A floor-standing bag sealer carries its sealing head on two columns behind a conveyor. This part joins a column's foot to the welded base.

- Column: 52 mm wide, 104 mm front to back, folded from 3 mm stainless 304. It stands on the part's middle, which is the datum.
- Base: the flat top of a stainless tube 80 mm wide that runs front to back and ends 90 mm behind the datum. Inside it are four M8 threads, at ±27 mm across and ±65 mm front to back.
- A bearing block inside the column stands on the part and brings down half the head's weight, 490 N.
- Worst load: 450 N m tipping the column forward, with a person leaning on the loading table.
- The fitters use hand tools.
- Dry room, wiped daily.
- 1,200 a year.

The column has to stand square on a tube only 80 mm wide and be bolted down from above. Beside the 52 mm column the tube leaves 14 mm a side, too little for a 13 mm screw head and a weld. The four 9 mm holes therefore lie beyond the column's front and rear, where the heads stay 6.5 mm clear of it.

That gives a plain plate of 76 x 154 mm, laser-cut from stainless 304, so that it can be welded to the column and wiped without rusting.

It is 8 mm thick. Tipping about its front edge, 142 mm from the rear screws, the column pulls the pair of them with 450,000 / 142 = 3,170 N. The same force presses up on the front edge, 25 mm before the column's wall, so the plate sees 3,170 x 25 / 811 mm³ = 98 N/mm², under half the yield of 304.

The part in build123d (millimetres):

```python
"""Foot plate."""

from build123d import *

SIDES = (-1, 1)
CORNER_R = 3  # of plates cut by laser
CLEAR = {3: 3.4, 4: 4.5, 5: 5.5, 6: 6.6, 8: 9}  # ISO 273 clearance holes
FOOT_W, FOOT_L, FOOT_T, FOOT_HOLES = 76, 154, 8, (54, 130)
DOWN = (180, 0, 0)
HANG = (Align.CENTER, Align.CENTER, Align.MAX)


def corners(across, along, u=0, v=0):
    return [(u + a * across / 2, v + b * along / 2) for a in SIDES for b in SIDES]


def drill(way, places, d, depth):
    """Holes into a face that looks that way."""
    with Locations(*[Location(p, way) for p in places]):
        Cylinder(d / 2, depth, align=HANG, mode=Mode.SUBTRACT)


with BuildPart() as foot:
    with BuildSketch():
        RectangleRounded(FOOT_W, FOOT_L, CORNER_R)
    extrude(amount=FOOT_T)
    drill(DOWN, [(x, y, 0) for x, y in corners(*FOOT_HOLES)], CLEAR[8], FOOT_T)

result = foot.part
```
